- Covers and works the power switch on the cheek of a pet toy. Owners press it; pets lick and bite it and must not pull it out.
- Datum: z along the button's axis, from the toy's centre, mm.
- Cheek: recess 20.7 across with its seat at z 24.7, and an opening 18.8 across below it. Behind the opening a ridge, radius 9.4 to 10.4, ends at z 22.1. Two snap joints take up the top and bottom there. A wall at radius 11.8 surrounds it all.
- Board under it: top face at z 20.8. The cheek is pressed down onto it after this piece is in.
- Switch: 2 mm plunger, top at z 23.3, 0.25 travel, 4 N.
- The outside should follow the cheek's curve, radius about 28, and carry a power symbol that doesn't wear off.
- 200,000 a year.

A pet must not get it out, so the cap goes in from behind and is trapped. Silicone, pressed in a mould, lets the 20.6 mm rim squeeze through the 18.8 mm opening and spread onto its seat. It also strips from the tool despite that undercut.

The dome is 1 mm thick, which keeps it soft, and has a 27.8 mm outer radius. A 3 mm stem just touches the plunger at z 23.3, so the short travel isn't lost in slack.

At left and right, clear of the snap joints, two flanges lie between ridge and board. They are 1.5 mm thick in a 1.3 mm gap, so they are clamped. Behind the ridge they end in a closed bead, 1.3 mm wide, that rises to z 23.55. To pull the cap out, the bead would have to be drawn through that gap.

The symbol is sunk 0.3 mm with 0.8 mm lines, so there is no print to wear away.

The part in OpenSCAD (millimetres):

```openscad
// Button cap. Fitted from inside the cheek. Its flange is clamped between ridge and board, and ends in a closed bead behind the ridge.

$fn = 96;

rib = 1.0;
play = 0.05;
board_t = 0.8;
cheek_board_z = 20;
tact_h = 2.5;
ledge_d = 18.8;
ledge_z = 23.6;
ledge_t = 1.1;
ridge_z = 22.1;
cap_d = 20.6;
cap_dome_r = 27.8;
cap_t = 1;
cap_lip_t = 1.6;
flange_len = 18;
flange_squeeze = 0.2;
flange_bead = 1.3;
cap_stem_d = 3;
symbol_d = 9.6;
symbol_line = 0.8;
symbol_depth = 0.3;
symbol_gap = 22;
symbol_bar = [2, -5.2];
cheek_top_z = cheek_board_z + board_t;
cap_seat_z = ledge_z + ledge_t;
neck_r = ledge_d / 2 - play;
web_z = ridge_z + flange_squeeze;
bead_r = ledge_d / 2 + rib + play;
eps = 0.01;

// The other coordinate of a point on a circle.
function leg(radius, other) = sqrt(radius ^ 2 - other ^ 2);

// Points on a dome's profile, from one distance to the axis to another.
function dome_arc(radius, from, to, steps = 32) =
    [for (i = [0:steps]) let (x = from + (to - from) * i / steps) [x, leg(radius, x)]];

// Points on a circle about the origin, from one angle to another.
function arc(radius, from, to, steps = $fn) =
    [for (i = [0:steps]) let (a = from + (to - from) * i / steps) radius * [cos(a), sin(a)]];

// A profile turned about Z over a width at radius r, centred on +X.
module ring_sector(profile, width, r) {
    angle = width / r * 180 / PI;
    rotate([0, 0, -angle / 2])
        rotate_extrude(angle = angle)
            polygon(profile);
}

// A silicone dome whose rim lies on the cheek's ledge. The stem presses the switch.
module cap_dome() {
    r = cap_d / 2;
    inner_r = cap_dome_r - cap_t;
    root_r = cap_stem_d / 2 + 0.2;
    foot_z = cheek_top_z + tact_h;
    rotate_extrude()
        polygon([
            each dome_arc(cap_dome_r, 0, r),
            [r, cap_seat_z],
            [neck_r, cap_seat_z],
            each dome_arc(inner_r, neck_r, root_r),
            [cap_stem_d / 2, foot_z],
            [0, foot_z],
        ]);
}

// A wall that hangs from a dome inside the ledge, and ends in the given corners.
module cap_lip(foot, length) {
    inner_r = cap_dome_r - cap_t;
    back = neck_r - cap_lip_t;
    ring_sector([
        each foot,
        [neck_r, cap_seat_z],
        [neck_r + 0.2, cap_seat_z],
        [neck_r + 0.2, leg(inner_r, neck_r) + 0.5],
        [back, leg(inner_r, back) + 0.3],
    ], length, neck_r);
}

module flange() {
    cap_lip([
        [neck_r - cap_lip_t, cheek_top_z],
        [bead_r + play, cheek_top_z],
        [bead_r + play, web_z],
        [neck_r, web_z],
    ], flange_len);
}

module bead() {
    height = ledge_z - play - cheek_top_z;
    translate([0, 0, cheek_top_z])
        difference() {
            cylinder(r = bead_r + flange_bead, h = height);
            translate([0, 0, -eps])
                cylinder(r = bead_r, h = height + 2 * eps);
        }
}

module symbol_outline() {
    start = symbol_gap - 90;
    end = 270 - symbol_gap;
    polygon([
        each arc((symbol_d + symbol_line) / 2, start, end),
        each arc((symbol_d - symbol_line) / 2, end, start),
    ]);
    for (a = [start, end])
        rotate(a)
            translate([symbol_d / 2, 0])
                circle(d = symbol_line);
    hull()
        for (y = symbol_bar)
            translate([0, y])
                circle(d = symbol_line);
}

// The power symbol, with a floor that follows the dome.
module symbol() {
    difference() {
        translate([0, 0, cap_seat_z])
            linear_extrude(cap_dome_r - cap_seat_z + 1)
                symbol_outline();
        rotate_extrude()
            polygon([
                [0, cap_seat_z - 1],
                each dome_arc(cap_dome_r - symbol_depth, 0, symbol_d),
                [symbol_d, cap_seat_z - 1],
            ]);
    }
}

difference() {
    union() {
        cap_dome();
        for (a = [0, 180])
            rotate([0, 0, a])
                flange();
        bead();
    }
    symbol();
}
```
